The bar of a toggle clamp: two cranks push it down, and it presses on two rollers that close the jaws. 200 a year.

- Datum: the line of the roller axes, midway between the cranks; y up.
- Crank pins at (±60, 28), in bushes of 8 mm outside diameter and 6 mm length. The crank forks are 6.2 mm wide, and each crank's pivot bush, 10 mm across, stands 12 mm from the pin.
- Rollers 12 mm across, in forks 6.2 mm wide. With pipe size and lever position they stand anywhere from about x 43 to 121 on the right, and 28 to 112 on the left.
- Shut, each roller pushes up with 3,570 N, as far out as 112 mm.
- On opening, the bar must lift the rollers again, by 3.6 mm less for the largest pipes, whose jaws have little room.

With the rollers 52 mm outside the pins, the bar bends at 3,570 × 52 = 186 N m between the cranks. Only 6 mm of thickness fits the forks, so depth has to do the work.

The beam is 22 mm deep at the pins and tapers outward. The tightest place is at the pins, where the bush's hole leaves 18 mm of depth below it: 186 N m gives 574 MPa there, without counting the ear's rim. That leaves the core of case-hardened 16MnCr5 little reserve, but the rollers need its hard underside. I mill it, harden it, straighten it and grind both faces to 6 mm.

Under each roller runs a 4 mm finger with 0.2 mm of play, which lifts it. Towards its end the finger drops by 3.6 mm for large pipes and thins to 2.5 mm. Between the two slots the bar stays solid. Ears of 6.5 mm radius clear the pivot bushes by 0.5 mm.

CAD program (build123d, mm):

```python
"""Link bar."""

import functools
from build123d import *

def both_sides(*points):
    """Each point on the right, then its mirror image on the left."""
    return [(side * x, y) for x, y in points for side in (1, -1)]


BUSH_WALL = 1
LEAD_IN = 0.3  # chamfer at the mouth of each fit
TAIL_ROLLER_D = 12
BAR_T = 6
LINK_RISE = 28  # from the tail rollers to the crank pins
PIVOT_X = 60
PIN_D = 6


def front(z):
    return Plane.XY.offset(z)


def bores(plane, points, diameter, depth):
    with Locations(plane), Locations(*points):
        Cylinder(diameter / 2, depth, align=(Align.CENTER, Align.CENTER, Align.MAX), mode=Mode.SUBTRACT)


def seats(plane, points, diameter, depth):
    """Reamed or bored fits, with their lead-in."""
    bores(plane, points, diameter, depth)
    with Locations(plane), Locations(*points):
        Cone(diameter / 2, diameter / 2 + LEAD_IN, LEAD_IN, align=(Align.CENTER, Align.CENTER, Align.MAX), mode=Mode.SUBTRACT)


def discs(points, diameter, mode=Mode.ADD):
    with Locations(*points):
        Circle(diameter / 2, mode=mode)


def outline(*corners, mode=Mode.ADD):
    """A polygon of corners (x, y) or (x, y, radius), counter-clockwise."""
    face = Face(Wire.make_polygon([corner[:2] for corner in corners]))
    for x, y, radius in (corner for corner in corners if len(corner) == 3):
        face = face.fillet_2d(radius, [face.vertices().sort_by_distance((x, y, 0))[0]])
    add(face, mode=mode)


LINK_SLOTS = [(1, 42.5, 100, 124), (-1, 28, 79.5, 114.5)]  # side, the roller's innermost place, start of the drop, end of beam and finger
SLOT_PLAY, SLOT_DROP, SLOT_DROP_L, FINGER_W, EAR_R = 0.2, 3.6, 20, 4, 6.5


@functools.cache
def make_link_bar():
    """About the tail rollers' line. Its beam presses the rollers down, and the finger under each lifts it.
    The fingers drop where a large pipe's jaws would else be drawn against the housing's bore."""
    sole, floor = TAIL_ROLLER_D / 2, -TAIL_ROLLER_D / 2 - SLOT_PLAY
    bottom, dropped, halves = floor - FINGER_W, floor - SLOT_DROP, []
    for side, inner, drop, end in LINK_SLOTS:
        root, tip = inner - sole, drop + SLOT_DROP_L
        corners = [(drop + 6, bottom, 20), (tip, dropped - 2.5, 6), (end, dropped - 2.5, 1), (end, dropped, 1), (tip, dropped, 6.5), (drop, floor, 20),
                   (root, floor, sole), (root, sole, sole), (end, sole, 0.5), (end - 4, sole + 7, 6), (PIVOT_X, LINK_RISE)]
        halves += [(side * x, *rest) for x, *rest in corners][::side]
    with BuildPart() as bar:
        with BuildSketch() as shape:
            outline(*halves)
            discs(both_sides((PIVOT_X, LINK_RISE)), 2 * EAR_R)
            fillet([corner for corner in shape.vertices() if corner.Y > LINK_RISE - 5 and abs(corner.X) < PIVOT_X + 7], 3.2)
        extrude(amount=BAR_T / 2, both=True)
        seats(front(BAR_T / 2), both_sides((PIVOT_X, LINK_RISE)), PIN_D + 2 * BUSH_WALL, BAR_T)
    return bar.part


result = make_link_bar()
```
